The lifting shaft of a robot needs an end stop near each end. If the lift overruns, the stop lands on a urethane ring, 26 mm outside and 17 mm inside, coaxial with the shaft.

The shaft is 16 mm across, hardened, and hollow with an 11 mm bore, so it can't be drilled or dented. Ball grooves, less than 1 mm deep, run along it. The stop must come off, since the shaft is drawn out of its lower nut for service; the upper nut never leaves it.

The lift drive pushes with up to 420 N and runs at up to 1000 mm/s. A shell with a 35 mm hole is lifted off over the upper stop, screw included. The part is in plain view beside the tool, in dry indoor air. Two per robot make 1000 a year.

A clamped ring grips a hollow shaft without marking it. The collar is turned from stainless 303, which needs no coating beside the tool, then slit and drilled.

One 1.5 mm slit and one M4 screw close it. With 3 kN in the screw, friction on both halves holds about 2 × 0.15 × 3000 = 900 N, twice the drive's 420 N. A landing at full speed pushes harder for a moment; whether the collar then slips is to be tested.

At 31 mm outside, the collar covers the whole 26 mm urethane ring. The screw lies 11.5 mm from the axis, just outside the bore, and its head stands slightly proud: the collar then sweeps about 33 mm, which still passes the 35 mm hole. The height of 11 mm leaves 1.75 mm of steel above and below the 7.5 mm counterbore.

Both ends of the bore have a 0.5 mm lead-in and the outer edges a 1 mm chamfer, so the collar goes on either way up.

The model, in OpenSCAD:

```openscad
// Stop collar.

$fn = 96;

LEAD_IN = 0.5;
CLEAR = 4.5;  // M4
SINK = 7.5;  // M4 counterbore
QUILL_D = 16;
COLLAR_D = 31;
COLLAR_H = 11;
COLLAR_EDGE = 1;
COLLAR_SLIT = 1.5;
COLLAR_SCREW_X = 11.5;
COLLAR_SEAT = 3.5;
eps = 0.01;

// A hole down from z = 0.
module drill(diameter, depth) {
    translate([0, 0, -depth])
        cylinder(d = diameter, h = depth + eps);
}

// A through bore with a lead-in at each end.
module seat(diameter, depth) {
    translate([0, 0, -eps])
        cylinder(d = diameter, h = depth + 2 * eps);
    translate([0, 0, depth - LEAD_IN])
        lead_in(diameter);
    translate([0, 0, LEAD_IN])
        mirror([0, 0, 1])
            lead_in(diameter);
}

module lead_in(diameter) {
    cylinder(r1 = diameter / 2, r2 = diameter / 2 + LEAD_IN + eps, h = LEAD_IN + eps);
}

// A clearance hole with its counterbore.
module sunk(sink, depth) {
    drill(SINK, sink);
    drill(CLEAR, depth);
}

module blank() {
    r = COLLAR_D / 2;
    rotate_extrude()
        polygon([
            [0, 0],
            [r - COLLAR_EDGE, 0],
            [r, COLLAR_EDGE],
            [r, COLLAR_H - COLLAR_EDGE],
            [r - COLLAR_EDGE, COLLAR_H],
            [0, COLLAR_H]
        ]);
}

module collar() {
    difference() {
        blank();
        seat(QUILL_D, COLLAR_H);
        translate([0, -COLLAR_SLIT / 2, -eps])
            cube([COLLAR_D, COLLAR_SLIT, COLLAR_H + 2 * eps]);
        translate([COLLAR_SCREW_X, COLLAR_D / 2, COLLAR_H / 2])
            rotate([-90, 0, 0]) {
                sunk(COLLAR_D / 2 - COLLAR_SEAT, COLLAR_D / 2);
                drill(4, COLLAR_D);
            }
    }
}

collar();
```
